- Lever on an actuator that moves an aircraft's elevon through a pushrod.
- Actuator: 8 N·m rated, 20 N·m peak. Its 12 mm steel shaft sticks out 21 mm, with a 4 mm cross hole 11.5 mm from the case.
- The pushrod's other end drives a lever of 24 mm radius on the elevon. The elevon needs at least 9 N·m rated and travels ±25°.
- Pushrod end: an eye 16 mm across around a ball 8 mm wide, for a 5 mm bolt. The ball's centre is 11.5 mm from the actuator's case too.
- Room between the case and the next rib: 28 mm.
- No slack anywhere, as it would let the elevon flutter.
- Closed bay, damp air.
- 24 a year.

The radius follows from the torque: 8 x 24 / r must reach 9 N·m, so r can be at most 21.3 mm. I take 18 mm, which gives 10.7 N·m and leaves some in hand. Full elevon travel then needs about 34° at the actuator.

There the lever shortens to about 14.7 mm, so at peak torque the pushrod pulls 20 / 0.0147 = 1.36 kN. A fork holds the ball from both sides, so the bolt is in double shear at 35 MPa and doesn't tilt. The fork is 8.1 mm wide with cheeks of nearly 6 mm, 20 mm in all, which leaves 1.5 mm to the case. The bolt fits one cheek closely and screws into the other with thread locker, so no nut is needed.

A clamp could creep, so a pressed 4 mm pin holds the arm on the shaft. It shears at 133 MPa and presses on the hub at about 78 MPa, which 7075 takes easily. The arm is milled from plate and cross-drilled for the pin. Its bore, the pin hole (3.98 mm) and the bolt's close hole (5.02 mm) are reamed, then it is anodised.

The model, in FreeCAD:

```python
"""Actuator arm. z runs along the shaft, away from the actuator; z = 0 is the arm's middle, 11.5 mm from the case."""

import math
import FreeCAD as App
import Part
from FreeCAD import Vector

PRESS = 0.02
SHAFT_D = 12
ARM = 18
HORN_HUB = 10
HORN_TIP = 6
HORN_CHEEK = 6
HORN_PIN = 4
LINK_BALL = 8
LINK_EYE = 16
LINK_SCREW = 5
BOLT_FIT = 0.02
HORN_THICK = 2 * HORN_CHEEK + LINK_BALL


def both_sides(points):
    return [*points, *(Vector(-p.x, p.y, p.z) for p in points[::-1] if p.x)]


CLEVIS, CLEVIS_FLOOR = LINK_BALL + 0.1, LINK_EYE / 2 + 2  # its width, and its depth under the bolt
radius = ARM
bottom = -HORN_THICK / 2

lean = math.asin((HORN_HUB - HORN_TIP) / radius)
flank = [
    Vector(HORN_HUB * math.cos(lean), HORN_HUB * math.sin(lean), bottom),
    Vector(HORN_TIP * math.cos(lean), radius + HORN_TIP * math.sin(lean), bottom),
]
a, b, c, d = both_sides(flank)
outline = Part.Wire([
    Part.LineSegment(a, b).toShape(),
    Part.Arc(b, Vector(0, radius + HORN_TIP, bottom), c).toShape(),
    Part.LineSegment(c, d).toShape(),
    Part.Arc(d, Vector(0, -HORN_HUB, bottom), a).toShape(),
])
lever = Part.Face(outline).extrude(Vector(0, 0, HORN_THICK))

for y, diameter in ((0, SHAFT_D), (radius, LINK_SCREW)):
    lever = lever.cut(Part.makeCylinder(diameter / 2, HORN_THICK + 2, Vector(0, y, bottom - 1)))

lever = lever.cut(Part.makeBox(3 * HORN_HUB, radius, CLEVIS, Vector(-1.5 * HORN_HUB, radius - CLEVIS_FLOOR, -CLEVIS / 2)))
lever = lever.cut(Part.makeCylinder((LINK_SCREW + BOLT_FIT) / 2, 16, Vector(0, radius, HORN_THICK / 2 - 8)))
lever = lever.cut(Part.makeCylinder((HORN_PIN - PRESS) / 2, 40, Vector(-20, 0, 0), Vector(1, 0, 0)))

result = lever
Part.show(result)
```
